The top half of a small quadcopter's hull, 50,000 a year, covers motors, gears and wires and helps each arm to carry 2 N of rotor lift. With z = 0 at the seam and the origin midway between the rotor axes at (±106, ±106), the lower half offers seats 1.2 mm deep, each over a hole for a 2 mm screw: a round one 3.8 mm across at (0, 54), and 17 slots 3.8 wide and 4.2 long that point at it, at (0, -70), (±47, ±28.5), (±56.5, ±66.6), (±92.1, ±66.7) and (±115.8, ±117.6). A rotor hub 12 mm across must pass at each axis as the hull is closed, the motors need air from the rotor wash, and a cover with two pins, 3.6 across and 1.2 long, stands on top at z = 20, over (0, 26) and (0, -16). A 2 mm screw from inside the hull enters each of these pins. Under the cover sits a satellite module, whose plug, 9.3 by 3.2 mm, must pass through the roof at (0, 0). Each arm has a top light, 7.8 by 3.2 mm, glued in from below 53 mm inboard of the rotor. In the lower half of each arm lies a lens with a light board on it, whose upper face is at z = -11.7; a screw holds its inner end, and this part must keep down the outer one.

One ABS injection moulding makes the roof, arms and pods in a single piece. The wall is about 1.1 mm, and with the lower half it closes each arm into a box, which is what carries the lift.

Eighteen bosses, 4.6 mm across, end in spigots 3.6 across and 1.2 long. That leaves 0.1 mm a side across the seats. The nose spigot locates the shell; the slots keep it in line and take up a difference in shrinkage. Pilot holes of 1.6 mm let the 2 mm screws cut their own thread.

The hole over each rotor is 13.2 mm, so a 12 mm hub passes with 0.6 all round. A triangular scoop sinks into each arm's top, and three slots 2.4 mm wide in its floor let the wash in. Cross ribs stand 25 and 45 mm inboard of each rotor. Two recesses 3.8 mm across in the flat roof take the cover's pins.

The model, in build123d:

```python
"""Upper shell."""

import math
from build123d import *

WALL = 1.1
DRAFT = 0.6
ROTOR = 106  # each rotor axis from both middle planes
ARM_ANGLE = 50
WING = [(51.5, 0, -22, 0, 13, 23), (52.5, 11, -19, 20, 13, 23), (55, 22, -8, 37, 13, 23), (59, 32, 11, 46, 13, 23),
        (65.5, 41, 30, 53, 12.5, 22.5), (74, 49, 46, 63, 11.5, 21), (83, 58.5, 58, 75, 10.5, 19.5), (92, 68.5, 67.5, 86.5, 10, 18),
        (100.5, 78.5, 76.5, 97.5, 9.5, 16.5), (108, 88.5, 86, 107, 9, 15), (113, 98, 95, 113, 8.5, 14)]
CREASE = 0.8  # the flat top of arms and waist stands this far over their flanks
FUSELAGE = [(0, 65), (11, 63), (20, 57), (27, 46), (32, 30), (35, 5), (34, -20), (27, -42), (16, -58), (8, -66), (0, -68)]
TAIL = [(0, -34), (11, -38), (15, -50), (12, -64), (8, -74), (5, -78.5), (0, -80)]
FIN = [(0, -12), (7, -20), (10, -36), (9, -52), (4, -62), (0, -65)]
CHIN = [(0, 61.5), (10, 59.5), (18, 53.5), (23, 43), (22, 28), (13, 18), (0, 15)]
FIN_X = 24
CROWN_Y, ROOF = -5, 20  # the fuselage's flat top carries the canopy
CANOPY_SCREWS = [(0, 26), (0, -16)]
WAIST_RIBS = [(x, y) for x in (-50.2, 50.2) for y in (-3.5, 3.5)]
BELLY = -30
BELLY_W, BELLY_FRONT, BELLY_BACK, BELLY_BLEND = 47.6, 35.5, -44.5, 2.5
POD_D, POD_TOP, POD_BOTTOM, POD_LEAN = 40, 12, -18, 2.5
LOBE = [(5, 0), (8, 15), (47, 19.5), (60, 10), (60, 0)]
SCOOP, SCOOP_FLOOR = [(60, -1), (78, -8), (78, 5)], 10.2
INLETS, INLET_V, INLET_W = [(76.2, 10), (72.6, 7.4), (69, 4.8)], -1.4, 2.4  # u, length: the rotor's wash enters through the scoop's floor
LENS_U = 55.5
LENS_L = 44
LENS_SEAT = -13.5
LENS_TAB = 1
TOP_LIGHT_U, TOP_LIGHT_L, TOP_LIGHT_W, TOP_LIGHT_SEAT = 53, 8, 3.4, 7.5
RIB_U = (25, 45)
RIB_T = 1.1
CAP_BOSS_D = 17
SOCKET_X = 39.5
SOCKET_Y = 40
SOCKET_D = 16
PILOT_D = 1.6
CLEAR_D = 2.2
BOSS_D = 4.6
WELL_D = 6.6
WELL_SEAT = -2.6
SPIGOT_D, SPIGOT_H = 3.6, 1.2
SEAT_D, SEAT_LEAD = SPIGOT_D + 0.2, 0.2
MODULE = 0.4
PINION_TEETH = 11
GEAR_TEETH = 60
CENTRES = MODULE * (PINION_TEETH + GEAR_TEETH) / 2
DRIVE_FLANGE_D = 12
LIGHT_T = 0.8
GPS_SLOT_Y = 0
CORNERS = {"front left": (-1, 1), "front right": (1, 1), "rear right": (1, -1), "rear left": (-1, -1)}


def on_arms(u, v=0, z=0, turn=0):
    """The same place on each of the four arms, x pointing inboard."""
    c, s = math.cos(math.radians(ARM_ANGLE)), math.sin(math.radians(ARM_ANGLE))
    return [Location((x * ROTOR, y * ROTOR, 0), (0, 0, math.degrees(math.atan2(-y * s, -x * c)))) * Location((u, v * x * y, z), (0, 0, turn * x * y))
            for x, y in CORNERS.values()]


def fourfold(x, y, z=0, turn=0):
    """A place and its mirror images in both middle planes."""
    c, s = math.cos(math.radians(turn)), math.sin(math.radians(turn))
    return [Location((a * x, b * y, z), (0, 0, math.degrees(math.atan2(b * s, a * c)))) for a, b in CORNERS.values()]


NOSE_SCREW = Location((0, 54), (0, 0, 90))
SHELL_SCREWS = [(fourfold(47, 28.5, turn=-20), 0.9, 10), (on_arms(62, -12.6, turn=-90), 3.4, 5.5), (on_arms(39, 14.6, turn=90), 3.4, 4.5),
                (on_arms(-15.2, turn=180), 3.4, 7.5), ([NOSE_SCREW], 0, 10), ([Location((0, -70), (0, 0, -90))], 0, 10)]
SCREW_PLACES = [place for places, _, _ in SHELL_SCREWS for place in places]
LEG_PLACES = fourfold(SOCKET_X, SOCKET_Y, BELLY, ARM_ANGLE)


def polygon(corners, radius=0):
    with BuildSketch() as sketch:
        Polygon(*corners, align=None)
        if radius:
            fillet(sketch.vertices(), radius)
    face = sketch.face()
    return face if face.normal_at().Z > 0 else -face


def oblong(length, width, radius=0, at=(0, 0)):
    return polygon([(at[0] + a * length / 2, at[1] + b * width / 2) for a, b in ((-1, -1), (1, -1), (1, 1), (-1, 1))], radius)


def stadium(length, width):
    with BuildSketch() as sketch:
        SlotOverall(length, width)
    return sketch.face()


def drawn(face, root, tip, draft=DRAFT, grow=0):
    """A drafted prism between two heights. It has the face's size, plus grow, at its tip and widens toward its root."""
    wire, spread = face.outer_wire(), abs(tip - root) * math.tan(math.radians(draft))
    ends = [(wire.offset_2d(more, kind=Kind.INTERSECTION) if abs(more) > 1e-6 else wire).moved(Pos(0, 0, z)) for more, z in ((grow + spread, root), (grow, tip))]
    return Solid.make_loft(ends, ruled=True) if draft else Solid.extrude(Face(ends[0]), (0, 0, tip - root))


def pin(d, root, tip, draft=DRAFT, lead=0):
    """A boss, or the core pin of a hole: d at its tip, widening toward its root. lead chamfers the tip; a negative one flares the root."""
    r, way = d / 2, math.copysign(1, tip - root)
    wide = r + abs(tip - root) * math.tan(math.radians(draft))
    foot = [(wide - lead, root), (wide, root - way * lead)] if lead < 0 else [(wide, root)]
    head = [(r, tip - way * lead), (r - lead, tip)] if lead > 0 else [(r, tip)]
    return turned([(0, root), *foot, *head, (0, tip)])


def pilot(mouth, bottom):
    """The hole for a screw that cuts its own thread, with a lead-in."""
    return pin(PILOT_D - 2 * (abs(bottom - mouth) - 2.5) * math.tan(math.radians(DRAFT)), mouth, bottom, lead=-0.2)


def turned(profile):
    """A solid of revolution about z from (radius, z) corners."""
    return Solid.revolve(Plane.XZ * polygon(profile), 360, Axis.Z)


def drum(d, depth, edge, lean, wall=0):
    """A cup's outside, or with wall its inside: d across at z = 0, leaning in toward its rounded end at z = depth."""
    way, slope = math.copysign(1, depth), math.tan(math.radians(lean))
    r, end = d / 2 - wall, depth - way * wall
    with BuildPart() as cup:
        with BuildSketch(Plane.XZ) as section:
            Polygon((0, -2 * way), (r + 2 * slope, -2 * way), (r - slope * abs(end), end), (0, end), align=None)
            fillet(section.vertices().sort_by_distance((r, end, 0))[0], edge - wall)
        revolve()
    return cup.solid()


def normals(points, closed):
    """For each point of a line in plan, the way to its right."""
    n = len(points)
    ways = [points[(k + 1) % n if closed else min(k + 1, n - 1)] - points[k - 1 if closed else max(k - 1, 0)] for k in range(n)]
    return [Vector(way.Y, -way.X).normalized() for way in ways]


def dome(half, peak, height, start, stop, wall=0):
    """A blister over a symmetric outline. It shrinks toward y = peak like a sphere between the latitudes start and stop, and reaches a little past z = 0."""
    ring = [Vector(p) for p in half] + [Vector(-x, y) for x, y in half[-2:0:-1]]
    ring = [p + n * 1.3 * wall for p, n in zip(ring, normals(ring, True))]
    top, rise = Vector(0, peak), height - math.copysign(wall, height)
    sin, cos = (lambda a: math.sin(math.radians(a))), (lambda a: math.cos(math.radians(a)))
    first, levels = start - (6 if wall else 3), []
    for k in range(7):
        latitude = first + (stop - first) * k / 6
        lift = Vector(0, 0, rise * (sin(latitude) - sin(start)) / (sin(stop) - sin(start)))
        levels.append(Wire([Edge.make_spline([top + (p - top) * (cos(latitude) / cos(start)) + lift for p in ring], periodic=True)]))
    return Solid.make_loft(levels)


def wing(side, wall):
    """The two right arms and the waist between them as one loft, above the seam (side 1) or below it (side -1)."""
    rows = [(a, -b, c, -d, high, deep) for a, b, c, d, high, deep in WING[:0:-1]] + WING
    waist, nose = [Vector(row[:2]) for row in rows], [Vector(row[2:4]) for row in rows]
    sections = []
    for k, (a, to_a, b, to_b) in enumerate(zip(waist, normals(waist, False), nose, normals(nose, False))):
        from_a, from_b = (-to_a, to_b) if 0 < k < len(rows) - 1 else ((b - a).normalized(), (a - b).normalized())
        if side > 0:
            h = rows[k][4]
            low = h - CREASE
            flank = [(-0.2, -2), (0.3, 3 - 0.2 * wall), (2.5 - 0.2 * wall, low - 1.4 - 0.75 * wall), (8.4 - 0.7 * wall, low - wall), (9.2 - 0.4 * wall, h - wall)]
        else:
            h = rows[k][5]
            flank = [(-0.2, -2), ((h - 4) / 10, h - 4), ((h - wall) / 10, h - wall), (h / 10 + 4 - wall, h - wall)]
        p, q = ([edge + way * (inset + wall) + Vector(0, 0, side * z) for inset, z in flank] for edge, way in ((a, from_a), (b, from_b)))
        top = p[3:] + q[:2:-1]
        sections.append(Wire([Edge.make_line(p[0], p[1]), Edge.make_bezier(*p[1:4]), *[Edge.make_line(*ends) for ends in zip(top, top[1:])],
                              Edge.make_bezier(*q[3:0:-1]), Edge.make_line(q[1], q[0]), Edge.make_line(q[0], p[0])]))
    return Solid.make_loft(sections).split(Plane.YZ)


def skin(side, wall=0):
    """The outside of the upper (side 1) or lower (side -1) shell, or with wall the room inside it."""
    upper = side > 0
    with BuildPart() as pod:
        add(drum(POD_D, POD_TOP, 6, 3, wall) if upper else drum(POD_D, POD_BOTTOM, 1.5, POD_LEAN, wall))
        add(drawn(polygon(LOBE, 3), -2 * side, side * ((6 if upper else 8) - wall), 6, -wall - (0.6 if upper else 0.8)))
        if not upper:
            with Locations((CENTRES, 0)):
                add(pin(CAP_BOSS_D + 3 - 2 * wall, -10, POD_BOTTOM + wall, 2.5))
    front_pod = pod.part.moved(on_arms(0)[1])
    with BuildPart() as body:
        add(wing(side, wall))
        add([front_pod, front_pod.mirror(Plane.XZ)])
        with Locations((FIN_X, 0)):
            add(dome(FIN, -38, 17.5, 12, 80, wall) if upper else dome(FIN, -38, -6.5, 12, 45, wall))
        add(body.part.mirror(Plane.YZ))
        if upper:
            add([dome(FUSELAGE, CROWN_Y, ROOF, 10, 42, wall), dome(TAIL, -56, 17, 12, 80, wall)])
        else:
            add([dome(FUSELAGE, CROWN_Y, -5, 10, 25, wall), dome(TAIL, -56, -7.5, 12, 40, wall), dome(CHIN, 36, -21, 12, 65, wall)])
            with BuildPart() as belly:
                add(drawn(oblong(BELLY_W, BELLY_FRONT - BELLY_BACK, 3, (0, (BELLY_FRONT + BELLY_BACK) / 2)), -2, BELLY + wall, 3, -wall))
                fillet(belly.faces().sort_by(Axis.Z)[0].edges(), BELLY_BLEND - wall)
            with Locations(*LEG_PLACES):
                add(pin(SOCKET_D - 2 * wall, 12, wall, 2, 0.6 if wall else 1))
            # A bar ties the rear leg sockets to the belly, a short link each front one
            add(drawn(oblong(2 * SOCKET_X, 10, 0, (0, -SOCKET_Y)), -12, BELLY + wall, 2, -wall))
            add([drawn(oblong(22, 7, 0, (-11, 0)), -12, BELLY + wall, 2, -wall).moved(place) for place in fourfold(SOCKET_X, SOCKET_Y, 0, 28)[:2]])
        split(bisect_by=Plane.XY.offset(-0.2 * side * bool(wall)), keep=Keep.TOP if upper else Keep.BOTTOM)
    return body.part


def scoops(wall):
    """The triangular dents on the arms, or with wall their backs."""
    return [drawn(polygon([(u, v * x * y) for u, v in SCOOP], 1), POD_TOP + 3, SCOOP_FLOOR - wall, 10, wall).moved(place)
            for (x, y), place in zip(CORNERS.values(), on_arms(0))]


def spigot_seat():
    """The recess for a boss's spigot, with the screw's hole under it."""
    r = SEAT_D / 2
    return turned([(0, 0), (r + SEAT_LEAD, 0), (r, -SEAT_LEAD), (r, -SPIGOT_H), (CLEAR_D / 2, -SPIGOT_H), (CLEAR_D / 2, -4), (0, -4)])


with BuildPart() as shell:
    add(skin(1))
    with Locations(*WAIST_RIBS):
        add(drawn(oblong(2.4, 2, 0.6), 0, 5.5, 8))
    with BuildPart(mode=Mode.SUBTRACT):
        add(skin(1, WALL))
        with Locations(*SCREW_PLACES):
            add(pin(BOSS_D, ROOF, -1), mode=Mode.SUBTRACT)
        add([drawn(oblong(11, min(rib, 2.6), 0, (5.5, 0)), ROOF, 1).moved(place) for places, rib, _ in SHELL_SCREWS if rib for place in places], mode=Mode.SUBTRACT)
        with Locations(*on_arms(TOP_LIGHT_U)):
            add(drawn(stadium(TOP_LIGHT_L, TOP_LIGHT_W), ROOF, TOP_LIGHT_SEAT, grow=WALL), mode=Mode.SUBTRACT)
        add(scoops(WALL), mode=Mode.SUBTRACT)
        with Locations(*[place for u in RIB_U for place in on_arms(u)]):
            add(drawn(oblong(RIB_T, 44), ROOF, 3), mode=Mode.SUBTRACT)
        with Locations(*CANOPY_SCREWS):
            add(pin(WELL_D, ROOF + 1, ROOF + WELL_SEAT), mode=Mode.SUBTRACT)
    add(scoops(0), mode=Mode.SUBTRACT)
    add([drawn(stadium(length, INLET_W), SCOOP_FLOOR + 0.1, SCOOP_FLOOR - 2 * WALL, 0).moved(place) for u, length in INLETS for place in on_arms(u, INLET_V, turn=90)],
        mode=Mode.SUBTRACT)
    with Locations(*on_arms(LENS_U - LENS_L / 2)):  # holds down the outer end of lens and light board
        add(drawn(oblong(4, 1.2), 9.2, LENS_SEAT + LENS_TAB + LIGHT_T + 0.2))
    with Locations(*SCREW_PLACES):
        add(pin(SPIGOT_D, 0, -SPIGOT_H, 0, 0.2))
    add([pilot(-SPIGOT_H, top).moved(place) for places, _, top in SHELL_SCREWS for place in places], mode=Mode.SUBTRACT)
    with Locations(*on_arms(0, z=POD_TOP)):
        Cylinder(DRIVE_FLANGE_D / 2 + 0.6, 4 * WALL, mode=Mode.SUBTRACT)
    with Locations(*on_arms(TOP_LIGHT_U)):
        add(drawn(stadium(TOP_LIGHT_L, TOP_LIGHT_W), ROOF, 0, 0), mode=Mode.SUBTRACT)
    with Locations(*[(x, y, ROOF) for x, y in CANOPY_SCREWS]):
        add(spigot_seat(), mode=Mode.SUBTRACT)
    with Locations((0, GPS_SLOT_Y)):  # the satellite module's plug passes here
        add(drawn(stadium(11, 4), ROOF + 1, ROOF - 3, 0), mode=Mode.SUBTRACT)

result = shell.part
```
